A brass table lamp has one glass-clear feature in its stand: a decorative column that also carries the lamp's upper half. It sits between two cushions whose faces are 158 mm apart, each inside a round recess of 30.6 mm diameter that takes in the column's last millimetre. Up the axis runs a 10 mm steel tube, which must not touch it. A permanent clamp squeezes the column endwise with 700 N, for years, in a heated room. The yearly need is 10,000.

Under a clamp that never lets go, the stress has to stay low, and the piece must be clear right through. Acrylic does both at under half the weight of glass. The belly is 62 mm across, too thick to mould without sinks and voids, so the column is turned from cast rod and polished.

Both ends are 30 mm across, which leaves 0.3 mm all round in the recesses. The bore is 12 mm, 1 mm clear of the tube on every side. At this length it is drilled from both ends, then reamed through and polished, because its wall shows through the clear body.

The slimmest place, above the belly, is 28 mm across, so the wall there is 8 mm. The clamp puts 700 N / 513 mm2 = 1.4 MPa on it, low enough to keep creep small. Large radii run the belly into the waist without a step.

The model, in CadQuery:

```python
"""Baluster."""

import cadquery as cq

BALUSTER_H = 158
BALUSTER = [(0, 0), (15, 0, 0.5), (15, 1.5, 0.5), (30.5, 12, 27), (31.5, 42, 55), (12, 90, 110), (16.5, 136, 2),
            (25, 148, 13), (15, BALUSTER_H - 1.5, 0.5), (15, BALUSTER_H, 0.5), (0, BALUSTER_H)]
BALUSTER_BORE = 12  # reamed and polished clear


def outline(corners):
    """The face inside the corners."""
    points = [c[:2] for c in corners]
    sketch = cq.Sketch().polygon(points + points[:1])
    for x, y, radius in (c for c in corners if len(c) > 2):
        sketch = sketch.reset().vertices(cq.selectors.NearestToPointSelector((x, y, 0))).fillet(radius)
    return sketch.reset()


def turned(corners):
    return cq.Workplane("XZ").placeSketch(outline(corners)).revolve(360, (0, 0, 0), (0, 1, 0))


baluster = turned(BALUSTER).faces(">Z").workplane(origin=(0, 0, BALUSTER_H)).hole(BALUSTER_BORE)

result = baluster
```
